Two brackets, one on each side, carry the tilting camera head of a small drone, 400,000 a year in all. With the tilt axis as z and the bracket's inner face at z 0, x aft, the head brings an axle 3.5 mm in diameter and 3.5 long, a rubber ring of 3.5 mm bore and 1 mm cord that should resist tilting with about 5 mN m, and a quarter collar of 3.5 mm radius and 1.0 high that turns through 90° on the forward side and must stop at both ends. The bracket stands on a ledge 3.45 mm below the axis, where a 1.2 mm screw comes up at x 4.9, z 1.9 and reaches 3 mm above it. The ledge's top begins at x 3.25, and its front slopes from there down to x 2.1, 4.35 mm below the axis; a wall rises at x 7.4, and a folded rotor pod leaves 6 mm outward.

One shape should serve both sides, so the bracket is symmetrical above and below the axis, and one ABS mould makes all of them.

- The body is a disc 9.2 mm in diameter that narrows to 5.4 mm at its outer face, 4.8 mm out. It hangs 1.15 mm lower than the ledge's top and clears the ledge's sloping front by 0.12 mm.
- A 3.7 mm bore, 3.7 mm deep, carries the axle and leaves 1.1 mm of wall outside it.
- The ring sits in a 5.1 mm counterbore. That leaves 0.8 mm for a 1.0 mm cord, and the 0.2 mm squeeze gives the friction.
- A half-round recess, 3.65 mm in radius and 1.2 deep, lets the quarter collar turn 90° and stops it at both ends.
- An upright sleeve behind the disc is 6.9 mm long, with a screw pilot from either end, so either end can stand on the ledge. Two side pins in the mould form that hole.

The model, in CadQuery:

```python
"""Cheek. Its axis is z, its inner face z = 0; the sleeve lies toward +x and stands along y."""

import cadquery as cq

PLAY = 0.15  # a side, between mouldings
PILOT_D = 0.95
TILT_X = -31.7
TILT_Z = 14.45
BREAST_X = -24.3
LEDGE_Z = 11.0
AXLE_D, AXLE_END, RING_CORD, RING_SQUEEZE, RING_DEPTH = 3.5, 11.3, 1.0, 0.2, 1.85
COLLAR_R, COLLAR_T = 3.5, 1.0  # the tilt's stop: a quarter collar in a half-round recess
CHEEK_Y, CHEEK_D, CHEEK_RIM, CHEEK_T, CHEEK_FACE_D = 7.8, 9.2, 2.2, 4.8, 5.4
SLEEVE_X, SLEEVE_Y, SLEEVE_D = -26.8, 9.7, 3.1  # a cheek's screw boss


def turned(profile):
    """Revolves a profile of (radius, z) about z."""
    return cq.Workplane("XZ").polyline(profile).close().revolve(360, (0, 0), (0, 1))


x, z, half = SLEEVE_X - TILT_X, SLEEVE_Y - CHEEK_Y, TILT_Z - LEDGE_Z
room, end = COLLAR_R + PLAY, BREAST_X - 0.1 - TILT_X

cheek = turned([(0, 0), (CHEEK_D / 2 - 0.05, 0), (CHEEK_D / 2, z), (CHEEK_D / 2, CHEEK_RIM), (CHEEK_FACE_D / 2, CHEEK_T), (0, CHEEK_T)])

# the sleeve and its flat toward the breast
sleeve = cq.Workplane("XZ", origin=(x, 0, z)).circle(SLEEVE_D / 2).extrude(half, both=True)
web = cq.Workplane("XY").box(end - x, 2 * half, 2.2).translate(((x + end) / 2, 0, z))
cheek = cheek.union(sleeve).union(web)

# the collar's half-round recess
recess = (
    cq.Workplane("XY")
    .moveTo(0, -room)
    .lineTo(0, room)
    .threePointArc((-room, 0), (0, -room))
    .close()
    .extrude(COLLAR_T + 0.2)
)
cheek = cheek.cut(recess)

# the ring's seat, with a lead-in chamfer, and the axle's bore
ring_r = AXLE_D / 2 + RING_CORD - RING_SQUEEZE
ring_end = RING_DEPTH + RING_CORD / 2 + 0.15
axle_r = AXLE_D / 2 + 0.1
axle_end = AXLE_END - CHEEK_Y + 0.2
cheek = cheek.cut(
    turned([(0, 0), (ring_r + 0.2, 0), (ring_r, 0.2), (ring_r, ring_end), (axle_r, ring_end), (axle_r, axle_end), (0, axle_end)])
)

# the screws' pilot, chamfered at both ends
pilot_r, mouth = PILOT_D / 2, 0.4
pilot = (
    cq.Workplane("XY", origin=(x, 0, z))
    .polyline([
        (0, -half),
        (pilot_r + mouth, -half),
        (pilot_r, -half + mouth),
        (pilot_r, half - mouth),
        (pilot_r + mouth, half),
        (0, half),
    ])
    .close()
    .revolve(360, (0, 0), (0, 1))
)
cheek = cheek.cut(pilot)

result = cheek
```
